- Closes the top of a sheet-metal motor housing on a robot's moving slide.
- The housing's neck is upright and 1.5 mm thick, 96 x 118 mm outside, with an open top.
- Inside, the motor ends 15 mm below the neck's rim.
- It stays on for good; the housing is lifted off as a whole.
- It should shed oil and dust and have no sharp upper edges, since people work beside it when the robot is being taught.
- Load: its own weight in starts and stops, and a hand leaning on it.
- 300 a year.

At 300 a year a mould would stand idle most of the time, so the cap is printed in ABS, which stands up to warmth from the motor. The shape follows from printing it upside down, on its flat top, without support.

The top is 84 x 90 mm and widens over 15 mm of height to the neck's 96 x 118 mm. The steepest side leans 14 mm in 15, just under 45°, so each layer rests on the last. The same slopes shed oil and take off the upper edges.

A skirt 2.5 mm thick reaches 8 mm down into the neck with 0.5 mm of play all round, for the glue. It ends 7 mm above the motor. A rim 2 mm high, level with the sheet's outer faces, sits on the neck's edge. The inside is hollow, with a 2.4 mm top, to keep it light.

The part in CadQuery (millimetres):

```python
"""Housing cap."""

import cadquery as cq

SKIN = 1.5
NECK_Y = 59
HOUSING_LINE = [(45, 69), (60, 95), (60, 213), (48, 228), (48, 245)]
CAP_H = 17

x, inner = HOUSING_LINE[-1][0], SKIN + 0.5

crown = (
    cq.Workplane("XY", origin=(0, 0, 2))
    .rect(2 * x, 2 * NECK_Y)
    .workplane(offset=CAP_H - 2)
    .rect(2 * x - 12, 2 * NECK_Y - 28)
    .loft()
)
rim = cq.Workplane("XY").rect(2 * x, 2 * NECK_Y).extrude(2)
lip = cq.Workplane("XY").rect(2 * (x - inner), 2 * (NECK_Y - inner)).extrude(-8)

hollow = (
    cq.Workplane("XY")
    .rect(2 * x - 9, 2 * NECK_Y - 9)
    .workplane(offset=CAP_H - 2.4)
    .rect(2 * x - 17, 2 * NECK_Y - 31)
    .loft()
)
mouth = cq.Workplane("XY").rect(2 * (x - 4.5), 2 * (NECK_Y - 4.5)).extrude(-8)

result = crown.union(rim).union(lip).cut(hollow).cut(mouth)
```
